Under this lid sits a pool robot's debris basket. Datum: x from the middle plane, y forward from the front axle, z from the pool floor.

- It fills the rear of the deck, to 0.5 mm from the edge of a bed 254 mm wide that ends at y −329. The top is crowned, from z 214.5 in front to about 202 behind.
- Front: a slanted seam with a fixed cover, at y −131 and z 211. A fixed outlet hump, 162 mm wide, reaches back to y −154.
- Two hinge arms bolt on from below at z 201, with 2.9 mm tapping screws at x 94.6 and −105.4, y −143, and at x 105.4 and −94.6, y −165. They swing it 92°.
- It carries a latch 76 mm wide that turns on 3 mm pins at y −320, z 196, and the latch's return spring, 6 mm across, at y −313.2 with its foot at z 188.4. The latch turns 12° and stops on the lid at both ends: shut, with the front of its leg at y −320.5; drawn back, with its front edge at y −308.6.
- It keeps the basket down, whose top lies at z 192.6. Upside down, the full basket pushes with 14 N.
- Visible, in full sun; 30,000 a year.

A visible panel in the sun calls for ASA, injection moulded in a polished cavity. The skin is 2.5 mm thick and follows the crown, with a cut-out round the hump.

The load enters at the hinge arms. Four bosses come down to z 201 for their screws, and a rib 1.3 mm wide at its foot runs from each back to y −235, to spread the load into the skin. Two more ribs, at x ±60, end 0.5 mm above the basket and keep it on its seat.

The polished face sets the ribs' width. Where they meet the 2.5 mm skin, all six are 1.5 mm wide, 60% of it. With a foot of 2 mm the basket's ribs would grow to 2.3 mm there, and with 1.8 mm the arms' ribs to 2 mm, 90% and 80% of the skin, and they would show on top as sink marks.

The latch's eyes are 1.5 mm thick at the skin too, for 3 mm, 120% of it, would show; the basket's 14 N presses on their holes with less than 2 N/mm². The bosses' walls are 2 mm there, 80%, but the screws need them. Instead, a groove 0.8 mm deep and 1.3 mm wide runs round each boss in the skin's underside, broken only by the rib. The screw holes go 0.8 mm into the skin as well: a hole that ended below it would leave a solid lump under it. Over grooves and holes, 1.7 mm of skin is left.

At the rear a bay, 0.5 mm wider than the latch on each side, takes the latch. Eyes beside it have 3.25 mm holes, so the 3 mm pins turn freely. A wall at the front of the bay carries a small shelf at z 188.4. The wall is 2.4 mm thick, no more than the skin: it turns down from the skin's edge, as the side of a box does, and needn't be as thin as a rib. A tapered peg on the shelf centres the spring, and the shelf's edge stops the latch's leg when shut.

The cavity reaches down through the bay to form the shelf, and side pins core the eyes.

The model, in CadQuery:

```python
"""Lid."""

import math
import cadquery as cq

DRAFT = 1
ROOT = 0.8
SIDES = (-1, 1)  # left, right
RIM = ((0, 14), (50, 11), (84, 4), (103, -8), (114, -30), (123, -73), (128, -150), (128, -225), (123, -272), (114, -298), (97, -316), (57, -327), (0, -330))
RIM_INSET = 0.7
CROWN_ROWS = ((70, 204.5, 68, 203, 76, 201, 187), (-140, 214.5, 80, 212, 88, 214, 200), (-350, 200.5, 74, 198, 82, 197.5, 184))
CROWN_HALF = 160
COVER = 2.5
SEAM_Y = -131
HUMP_BASE = (81, -19, -154, 32, 26)
PILOT = {2.9: 2.3, 3.5: 2.8, 4.2: 3.3}
BASKET_TOP = 190
BASKET_WALL = 2.6
HINGE_X = 100
HINGE_Y = -112
ARM_R = (26, 36)
ARM_FOOT = 201
ARM_GROOVE = 0.8  # so deep the grooves round the arms' bosses, and their screw holes, go into the skin
ARM_SCREWS = ((-5.4, -31), (5.4, -53))
LID_RIB_END = -235
LATCH_Y = -320
LATCH_Z = 196
LATCH_LEG = -320.5
SPRING_Y, SPRING_FROM, SPRING_PEG, SHELF_WALL = -313.2, 188.4, 4.2, 15
LATCH_HALF = 38
LATCH_FRONT = -308.5
LATCH_CORNER = 7
UP = (0, 0, 1)


def slope(degrees):
    return math.tan(math.radians(degrees))


def peg(d, at, way, length, draft=DRAFT):
    """A boss or core pin, d across at the point at, that narrows along way (widens, if draft is negative)."""
    at, way = cq.Vector(*at), cq.Vector(*way)
    if draft:
        solid = cq.Solid.makeCone(d / 2, d / 2 - length * slope(draft), length, at, way)
    else:
        solid = cq.Solid.makeCylinder(d / 2, length, at, way)
    return cq.Workplane(obj=solid)


def pad(x0, x1, y0, y1, z0, z1, draft=DRAFT, corner=0):
    """A rib or pocket with the given outline at z0, narrowing toward z1."""
    outlines = []
    for z, grow in ((z0, 0), (z1, -abs(z1 - z0) * slope(draft))):
        plane = cq.Workplane("XY", origin=((x0 + x1) / 2, (y0 + y1) / 2, z))
        wire = plane.rect(abs(x1 - x0) + 2 * grow, abs(y1 - y0) + 2 * grow).val()
        if corner:
            face = cq.Face.makeFromWires(wire)
            wire = face.fillet2D(corner + grow, face.Vertices()).outerWire()
        outlines.append(wire)
    return cq.Workplane(obj=cq.Solid.makeLoft(outlines, True))


def across(points, x0, x1):
    """A side profile of (y, z) points, drawn from x0 to x1."""
    return cq.Workplane("YZ", origin=(x0, 0, 0)).polyline(points).close().extrude(x1 - x0)


def plan(half, front, rear, front_r, rear_r, grow=0, bow=3, z=0):
    """An outline with straight sides, bowed ends and round corners."""
    half, front, rear = half + grow, front + grow, rear - grow
    wire = (
        cq.Workplane("XY", origin=(0, 0, z))
        .moveTo(half, front - bow)
        .threePointArc((0, front), (-half, front - bow))
        .lineTo(-half, rear + bow)
        .threePointArc((0, rear), (half, rear + bow))
        .close()
        .val()
    )
    middle = (front + rear) / 2
    face = cq.Face.makeFromWires(wire)
    face = face.fillet2D(front_r + grow, [v for v in face.Vertices() if v.Y > middle])
    return face.fillet2D(rear_r + grow, [v for v in face.Vertices() if v.Y < middle])


def contour(points, z, inset=0):
    """A smooth outline through half of its points, mirrored about x = 0."""
    spots, moved = [cq.Vector(x, y, z) for x, y in points], []
    for k, p in enumerate(spots):
        if p.x == 0:
            way = cq.Vector(1 if k == 0 else -1, 0, 0)
        else:
            legs = [p - spots[k - 1], spots[k + 1] - p]
            way = (legs[0] * (1 / legs[0].Length ** 2) + legs[1] * (1 / legs[1].Length ** 2)).normalized()
        moved.append(p - cq.Vector(-way.y, way.x, 0) * inset)
    right = cq.Edge.makeSpline(moved, [cq.Vector(1, 0, 0), cq.Vector(-1, 0, 0)])
    return cq.Wire.assembleEdges([right, right.mirror("YZ")])


def pegs(d, spots, z0, z1, draft=DRAFT):
    """Upright bosses or core pins, d across at z0."""
    return [peg(d, (x, y, z0), UP, z1 - z0, draft) for x, y in spots]


def both(body):
    """A feature and its mirror image on the other side."""
    return [body, body.mirror("YZ")]


def crown(drop=0):
    """All that lies under the top surface, lowered by drop."""
    sections = []
    for y, middle, valley_x, valley, crease_x, crease, edge in CROWN_ROWS:
        half = [(valley_x, valley - drop), (crease_x, crease - drop), (CROWN_HALF, edge - drop), (CROWN_HALF, 100)]
        corners = [cq.Vector(x, y, z) for x, z in half + [(-x, z) for x, z in reversed(half)]]
        arc = cq.Edge.makeThreePointArc(corners[-1], cq.Vector(0, y, middle - drop), corners[0])
        sections.append(cq.Wire.assembleEdges([arc, *(cq.Edge.makeLine(a, b) for a, b in zip(corners, corners[1:]))]))
    return cq.Workplane(obj=cq.Solid.makeLoft(sections))


def rim_prism(inset, z0, z1, draft=DRAFT):
    """The rim's outline as an upright body that narrows toward z1."""
    outlines = [contour(RIM, z0, inset), contour(RIM, z1, inset + abs(z1 - z0) * slope(draft))]
    return cq.Workplane(obj=cq.Solid.makeLoft(outlines, True))


def hump_prism(grow, floor):
    face = plan(*HUMP_BASE, grow, z=230)
    return cq.Workplane(obj=cq.Solid.extrudeLinear(face, cq.Vector(0, 0, floor - 230), 0.6))


def seam(gap):
    """All that lies ahead of the slanted seam between front cover and lid."""
    y, z = SEAM_Y + gap, 211
    return across([(y - 18, z - 20), (y + 18, z + 20), (100, z + 20), (100, z - 20)], -200, 200)


def top_plate():
    return rim_prism(RIM_INSET + 0.5, 220, 190).intersect(crown()).cut(crown(COVER))


def lug(x0, x1, y, z, r, top=215):
    """A hanging eye round a pin along X."""
    eye = (
        cq.Workplane("YZ", origin=(x0 - 1, 0, 0))
        .moveTo(y - r, z)
        .threePointArc((y, z - r), (y + r, z))
        .lineTo(y + r + 0.5, top)
        .lineTo(y - r - 0.5, top)
        .close()
        .extrude(x1 - x0 + 2)
    )
    return eye.intersect(pad(x0, x1, y - r - 1, y + r + 1, z - r - 1, top, -0.5))


def arm_screws():
    return [(side * HINGE_X + x, HINGE_Y + y) for side in SIDES for x, y in ARM_SCREWS]


def latch_bay():
    """The lid's cut-out, down to the spring's shelf."""
    return pad(-LATCH_HALF - 0.5, LATCH_HALF + 0.5, LATCH_FRONT - 0.15, -350, SPRING_FROM, 215, -0.5, LATCH_CORNER)


feet, start = arm_screws(), HINGE_Y - ARM_R[0] - 1
taper = across([(start, ARM_FOOT), (start - 40, ARM_FOOT), (LID_RIB_END, ARM_FOOT + 2), (LID_RIB_END, 215), (start, 215)], -200, 200)
# Ribs and eyes widen to 1.5 at the skin, 60% of it, so that they don't show on top
ribs = [pad(x - 0.63, x + 0.63, start - 3, LID_RIB_END + 0.2, ARM_FOOT, 215, -0.7).intersect(taper) for x, _ in feet]
ribs += both(pad(59.4, 60.6, -190, -270, BASKET_TOP + BASKET_WALL + 0.5, 215, -0.5))
webs = [pad(x - 0.55, x + 0.55, start - 4, y - 6, ARM_FOOT, 215, -0.7) for x, y in feet]  # carry the arms' ribs across the grooves
under = [*webs, *pegs(6.2, feet, ARM_FOOT, 215, -0.5), *both(lug(LATCH_HALF + 0.9, LATCH_HALF + 2.2, LATCH_Y, LATCH_Z, 3.6)),
         pad(-SHELF_WALL, SHELF_WALL, LATCH_FRONT - 1, LATCH_FRONT + 2.2, SPRING_FROM - 2.4, 215, -0.5)]
skin, groove_top = crown(1), crown(COVER - ARM_GROOVE)

lid = top_plate().cut(seam(-0.4))
lid = lid.cut(hump_prism(0.6, 200).translate((0, -1.5, 0)))
for rib in ribs:  # for the arms and the basket
    lid = lid.union(rib.intersect(skin))
# The ribs' roots are the inner outlines of the plate's underside
roots = [edge for face in lid.faces().vals() for wire in face.innerWires() for edge in wire.Edges()]
lid = lid.newObject(roots).fillet(ROOT)
for groove in pegs(9.3, feet, ARM_FOOT - 1, 215):  # the bosses fill their middles
    lid = lid.cut(groove.intersect(groove_top))
for feature in under:  # webs and bosses for the arms, eyes for the latch and a wall for the spring's shelf
    lid = lid.union(feature.intersect(skin))
lid = lid.cut(latch_bay())
# carries the spring and stops the latch's leg
shelf = cq.Workplane("XY", origin=(0, LATCH_LEG, SPRING_FROM - 2.4)).box(16, LATCH_FRONT - LATCH_LEG, 2.4, centered=(True, False, False))
lid = lid.union(shelf).union(peg(SPRING_PEG, (0, SPRING_Y, SPRING_FROM), UP, 3, 5))
for pilot in pegs(PILOT[2.9], feet, ARM_FOOT - 1, 215, 0):
    lid = lid.cut(pilot.intersect(groove_top))
for pin in both(peg(3.25, (LATCH_HALF, LATCH_Y, LATCH_Z), (1, 0, 0), 5, 0)):
    lid = lid.cut(pin)

result = lid
```
